This piece fixes a driven tool holder to its turret and carries the drive shaft's bearings. z = 0 is the turret face, positive into the turret; tools point to -y; mm.

- Turret: bore 45 H6, 42 deep, then 37 clear; seat 75 x 85, long side along y; M8 bolts on a 58 square; coolant, 20 bar, at (12, -32).
- Four keys, 15 wide, 7 thick, at the seat's edges on its centre lines; M4 screws at z -4.3.
- Body: face at z -10, bore 45 H6, 18 deep; M5 holes (±31, ±15); 6 mm dowels (-15, -28), (15, 28); coolant hole (12, -32), with its own O-ring seat.
- Bearings: 35 outside, z -20.4 to 1.6, held by an M38 x 1 nut 6 high; 30 outside, z 43 to 50. Seal 30 outside, to 58.5. A 26 mm sleeve turns between.
- Load at y -83, z -85: 1,500 N along, 1,000 N across.
- 240 a year.

Pilot, spigot and bearing bores must share one axis, so they belong to one turned piece. It is 16MnCr5, case-hardened for repeated changes in the turret and then ground; shallow reliefs at the shoulders let the wheel run out.

The pilot is 45 over 40 mm, then steps to 35 to enter the narrower part of the turret bore. Round the upper bearing that leaves a 2.5 mm wall. The pilot's O-ring groove, 40.2 in diameter, squeezes a 3 mm cord to 2.4.

The lower bearings stop on a shoulder where the bore narrows from 35 to 27, which also clears the sleeve by 0.5.

The flange fills the 10 mm between turret and body. M5 heads sink 5.3 into it. The dowel holes are radial slots, 6.02 wide and 6.4 long: the 44.98 spigot centres the body, and the dowels fix only its angle, so the two do not fight. Key notches, 15.01 wide, are cut after hardening.

CAD program (CadQuery, mm):

```python
"""Shank."""

import cadquery as cq
from math import atan2, degrees, sqrt

NECK_Z = 101
SPINDLE_X, SPINDLE_Z = 27, 26
CLEAR = {4: (4.5, 7.5), 5: (5.5, 9.5)}  # thread: clearance hole, counterbore
MODULE = 1.5
TEETH = 26
HUB_END = 34.5
LAY_Z = SPINDLE_Z + sqrt((MODULE * TEETH) ** 2 - SPINDLE_X**2)
RELIEF_W, RELIEF_DEPTH = 1.5, 0.25  # run-out of the grinding wheel at a shoulder
INPUT_BEARING = (15, 35, 11)
TOP_BEARING = (17, 30, 7)
SHIM_T = 2
FLANGE_X, FLANGE_Y, FLANGE_T, FLANGE_CHAMFER = 75, 85, 10, 5.5
FACE_Z = NECK_Z + FLANGE_T
APEX = LAY_Z - FACE_Z
PILOT_D, PILOT_L, STEP_D, STEP_TOP, FLANGE_RELIEF = 45, 40, 35, 59, 3.15
GROOVE_D, GROOVE_W, GROOVE_Z = 40.2, 3.8, 32.7  # for an O-ring 40 x 3
SPIGOT_D = 44.98
SPIGOT_END = -27
SPIGOT_GROOVE_D, SPIGOT_GROOVE_W, SPIGOT_GROOVE_Z = 41, 3.15, -16.5  # for an O-ring 41 x 2.5
BOLT_SQUARE = 58
BOLT_HOLE = 9
BOLTS = [(i * BOLT_SQUARE / 2, j * BOLT_SQUARE / 2) for i in (-1, 1) for j in (-1, 1)]
FLANGE_SCREWS, FLANGE_SINK = [(i * 31, j * 15) for i in (-1, 1) for j in (-1, 1)], 5.3
DOWELS = [(-15, -28), (15, 28)]
DOWEL_MOUTH = 9
DOWEL_SLOT = (6.4, 6.02)
LUG_T = 7
LUG_SCREW_Z = 5.5
LUG_Z = LUG_SCREW_Z + 0.2 - FLANGE_T  # height of the key screws, which hold the keys 0.2 clear of the body
NOTCH_W, LUG_TAPPED = 15.01, (6.5, 8.5)
NOTCH_R = 0.4
LUGS = [(0, FLANGE_X / 2), (90, FLANGE_Y / 2), (180, FLANGE_X / 2), (270, FLANGE_Y / 2)]  # bearing, reach
INPUT_PAIR_Z = APEX + HUB_END + SHIM_T
INPUT_PAIR_TOP = INPUT_PAIR_Z + 2 * INPUT_BEARING[2]
TOP_BEARING_Z = 43
RING_NUT_D = 38
SHANK_CLEAR = 27
PORT, PORT_D, PORT_SEAT = (12, -32), 4, (7.7, 1.2)  # the seat, in the turret face, grips an O-ring 5 x 1.5 by the rim
SHANK_UPPER = [(STEP_D, STEP_TOP, 0.8), (STEP_D, PILOT_L), (PILOT_D, PILOT_L, 1.5), (PILOT_D, 0)]
SHANK_LOWER = [(SPIGOT_D, SPIGOT_END, 1), (SPIGOT_D, -FLANGE_T)]
SHANK_BORE = [(RING_NUT_D, SPIGOT_END), (RING_NUT_D, INPUT_PAIR_Z + 0.5), (INPUT_BEARING[1], INPUT_PAIR_Z + 0.5, 0.3),
              (INPUT_BEARING[1], INPUT_PAIR_TOP), (SHANK_CLEAR, INPUT_PAIR_TOP), (SHANK_CLEAR, TOP_BEARING_Z - 0.5)]
SHANK_MOUTH = [(TOP_BEARING[1], STEP_TOP, 0.5), (TOP_BEARING[1], TOP_BEARING_Z - 0.5)]
UPPER_GROOVES = [(GROOVE_D, GROOVE_Z - GROOVE_W / 2, GROOVE_Z + GROOVE_W / 2), (PILOT_D - 2 * RELIEF_DEPTH, 0, FLANGE_RELIEF),
                 (STEP_D - 2 * RELIEF_DEPTH, PILOT_L, PILOT_L + RELIEF_W)]
LOWER_GROOVES = [(SPIGOT_GROOVE_D, SPIGOT_GROOVE_Z - SPIGOT_GROOVE_W / 2, SPIGOT_GROOVE_Z + SPIGOT_GROOVE_W / 2),
                 (PILOT_D - 2 * RELIEF_DEPTH, -FLANGE_T - FLANGE_RELIEF, -FLANGE_T)]
THREAD_RELIEF = (RING_NUT_D + 0.4, INPUT_PAIR_Z - 1.5, INPUT_PAIR_Z + 0.5)


def chamfered(corners):
    """The points (radius, z) of a turned section, with its chamfers worked in."""
    points = [cq.Vector(c[0] / 2, c[1]) for c in corners]
    result = []
    for k, (corner, p) in enumerate(zip(corners, points)):
        ends = (points[k - 1], points[(k + 1) % len(points)])
        result += [p + (q - p).normalized() * corner[2] for q in ends] if len(corner) > 2 else [p]
    return [(p.x, p.y) for p in result]


def turned(*corners):
    """Revolves a section about z."""
    return cq.Workplane("XZ").polyline(chamfered(corners)).close().revolve(360, (0, 0), (0, 1))


def tapped(d, core, depths):
    """A blind thread above its core hole."""
    thread, hole = depths
    lug_face = cq.Workplane("YZ")
    return lug_face.circle(d / 2).extrude(-thread).union(cq.Workplane("YZ").circle(core / 2).extrude(-hole))


def flange():
    plate = (
        cq.Workplane("XY")
        .rect(FLANGE_X, FLANGE_Y)
        .extrude(-FLANGE_T)
        .edges("|Z")
        .chamfer(FLANGE_CHAMFER)
        .pushPoints([(0, 0)])
        .hole(GROOVE_D, FLANGE_T)
    )
    for angle, reach in LUGS:
        notch = (
            cq.Workplane("XY")
            .rect(2 * LUG_T, NOTCH_W)
            .extrude(-FLANGE_T)
            .edges("|Z")
            .fillet(NOTCH_R)
            .translate((reach, 0, 0))
            .rotate((0, 0, 0), (0, 0, 1), angle)
        )
        plate = plate.cut(notch)
    for x, y in DOWELS:
        slot = cq.Workplane("XY", origin=(x, y, 0)).slot2D(*DOWEL_SLOT, degrees(atan2(y, x))).extrude(-FLANGE_T)
        plate = plate.cut(slot)
    return plate


body = turned(*SHANK_UPPER, *SHANK_LOWER[::-1], *SHANK_BORE, *SHANK_MOUTH[::-1])
for d, low, high in UPPER_GROOVES + LOWER_GROOVES:
    body = body.cut(turned((d, low), (d + 8, low), (d + 8, high), (d, high)))
body = body.cut(
    cq.Workplane("XY", origin=(0, 0, THREAD_RELIEF[1]))
    .circle(THREAD_RELIEF[0] / 2)
    .extrude(THREAD_RELIEF[2] - THREAD_RELIEF[1])
)

shank = (
    flange()
    .union(body)
    .pushPoints(BOLTS)
    .hole(BOLT_HOLE, FLANGE_T)
    .pushPoints(FLANGE_SCREWS)
    .cboreHole(*CLEAR[5], FLANGE_SINK, FLANGE_T)
    .pushPoints([PORT])
    .cboreHole(PORT_D, *PORT_SEAT, FLANGE_T)
)
for x, y in DOWELS:
    mouth = cq.Solid.makeCone(0, DOWEL_MOUTH / 2, DOWEL_MOUTH / 2, cq.Vector(x, y, -DOWEL_MOUTH / 2))
    shank = shank.cut(cq.Workplane(obj=mouth))
for angle, reach in LUGS:
    hole = tapped(4, 3.3, LUG_TAPPED).translate((reach - LUG_T, 0, LUG_Z))
    shank = shank.cut(hole.rotate((0, 0, 0), (0, 0, 1), angle))

result = shank
```
